A PTFE bellows has a flange that must be held against a pump head. Your part carries the clamp load, 7.8 kN all round as fitted, from a shoulder in the aluminium cylinder to that flange.

Take the flange's outer face as datum. The face reaches out to 101.85 mm diameter. Beyond it lies an O-ring in an open rebate, and your part must close that rebate's side. The bellows' neck is 81.8 mm across. The first fold, 104 mm across, starts 7.3 mm from the datum and swings back by up to 0.7 mm. The cylinder is bored 111 mm as far as the shoulder and 107.5 mm beyond; the shoulder's depth will be cut to suit you. The bellows is a single piece, with a 100 mm rim at its far end. Surroundings: dry air, hot. Plate on the rack is 3.42, 6.35 or 9.53 mm thick. There are two flanges in each of 800 pumps a year.

No closed ring that grips behind the flange can pass the 104 mm folds, so the ring is made as two equal halves, four to a pump. They need no screws: the cylinder traps them.

Plate of 6.35 mm is the thickest on the rack that fits the 7.3 mm neck. It leaves 0.95 mm to the first fold, and 0.25 mm when the fold swings.

The outside is 110.6 mm, so the halves drop into the 111 mm bore and overlap the shoulder by 1.55 mm. The 7.8 kN then presses on 531 mm² of aluminium, about 15 MPa. The 84 mm bore stays 1.1 mm off the neck, and the flat face closes the O-ring's rebate. Each half is cut back 0.15 mm at the split, so the two never jam against each other.

They are laser-cut from 304, tumbled to take off sharp edges next to the PTFE and the O-ring, and passivated.

The part in build123d (millimetres):

```python
"""Retaining half ring."""

from build123d import *

RETAINING_T = 6.35
REGISTER_D = 111
RING_BORE, RING_SPLIT, RETAINING_D = 84, 0.3, REGISTER_D - 0.4
UP = (Align.CENTER, Align.CENTER, Align.MIN)


def make_tube(d, inside, length):
    with BuildPart() as tube:
        Cylinder(d / 2, length, align=UP)
        Hole(inside / 2)
    return tube.part


d = RETAINING_D
thickness = RETAINING_T

with BuildPart() as ring:
    add(make_tube(d, RING_BORE, thickness))
    split(bisect_by=Plane.ZX.offset(RING_SPLIT / 2))

result = ring.part
```
